A bin drops small parts into a vibrating trough, and the depth of the layer that leaves has to suit the part. Please design the plate that sets it. An operator changes it by hand, several times a week.

Heights are above the trough's floor. The bin's front wall is flat and upright, 107 mm wide, and ends 24.5 mm up. Two M4 studs stand out of it, 33.5 mm up and 35 mm each side of the middle, with knurled nuts 16 mm across. The trough's side walls are 117 mm apart inside, and the floor's corners are rounded with 1.5 mm. The trough vibrates 0.5 mm along its length and must never touch the plate.

The opening has to run from 3 to 22 mm. Parts push against the plate with a few newtons and scrape along its lower edge. 100 are needed a year.

Scraping parts would wear a coat off, so the gate is bare stainless 304, laser-cut from 1.5 mm sheet and tumbled to take off the sharp edges.

It is 114 mm wide, which covers the bin's front wall and leaves 1.5 mm to each side of the trough. Height is 38 mm. At the smallest opening its top is at 3 + 38 = 41 mm, so it still overlaps the wall by 41 - 24.5 = 16.5 mm and no part slips over it.

Two upright slots, 4.5 mm wide, slide on the studs. Their centres run 19 mm, from 11.5 to 30.5 mm above the gate's lower edge, which gives about 22 and 3 mm of opening at the ends. The slots themselves are the stops. The operator loosens two nuts, shifts the plate and tightens them, without removing anything.

As drawn, the slots let small parts through. They begin 11.5 - 2.25 = 9.25 mm above the gate's lower edge, so at 3 mm of opening each is open from 12.25 mm up to the wall's end at 24.5 mm, a window 4.5 mm wide and 12.25 mm high. Only from 24.5 - 9.25 = 15.25 mm of opening does the wall close them.

No slot in the gate alone avoids this, so the hopper's designer is asked for a cover on each stud, between gate and nut. It has to turn against the gate, and is a piece of its own: 1.5 mm stainless, 12 x 33 mm with square ends, and a 4.5 mm hole on its centre line, 11.5 mm from one end. Up to 12 mm of opening its long end points down and reaches to 33.5 - 21.5 = 12 mm above the floor. For larger openings the operator turns it round while the nut is loose, and the short end reaches to 33.5 - 11.5 = 22 mm, which leaves a slit of 0.75 mm at most. As it turns, its corners swing 22.3 mm from the stud's middle, and stay 58.5 - 35 - 22.3 = 1.2 mm off the trough's side wall. The program builds the gate alone, and until both covers are on, small parts pass through its slots at any opening under 15.25 mm.

CAD program (FreeCAD, mm):

```python
"""Bin gate. y is the height over its lower edge."""

import FreeCAD as App
import Part
from FreeCAD import Vector

CLEAR = {3: 3.4, 4: 4.5, 5: 5.5, 6: 6.6, 8: 9.0}
SHEET_T = 1.5
GATE_STUD_Y = 35
GATE_STUD_Z = 155
GATE_W, GATE_H, GATE_GAP, GATE_RANGE = 114, 38, 6, (3, 22)  # sets the depth of the bed that leaves the bin
TROUGH_Z = 120
GATE_Z = TROUGH_Z + SHEET_T + GATE_GAP


def slot(x, low, high, width):
    r = width / 2
    edges = [
        Part.LineSegment(Vector(x + r, low, 0), Vector(x + r, high, 0)).toShape(),
        Part.Arc(Vector(x + r, high, 0), Vector(x, high + r, 0), Vector(x - r, high, 0)).toShape(),
        Part.LineSegment(Vector(x - r, high, 0), Vector(x - r, low, 0)).toShape(),
        Part.Arc(Vector(x - r, low, 0), Vector(x, low - r, 0), Vector(x + r, low, 0)).toShape(),
    ]
    return Part.Face(Part.Wire(edges)).extrude(Vector(0, 0, SHEET_T))


low, high = (GATE_STUD_Z - GATE_Z + GATE_GAP - gap for gap in GATE_RANGE[::-1])
part = Part.makeBox(GATE_W, GATE_H, SHEET_T, Vector(-GATE_W / 2, 0, 0))
part = part.makeFillet(1.5, [e for e in part.Edges if e.BoundBox.ZLength > SHEET_T / 2])
for s in (-1, 1):
    part = part.cut(slot(s * GATE_STUD_Y, low, high, CLEAR[4]))

result = part
Part.show(result)
```
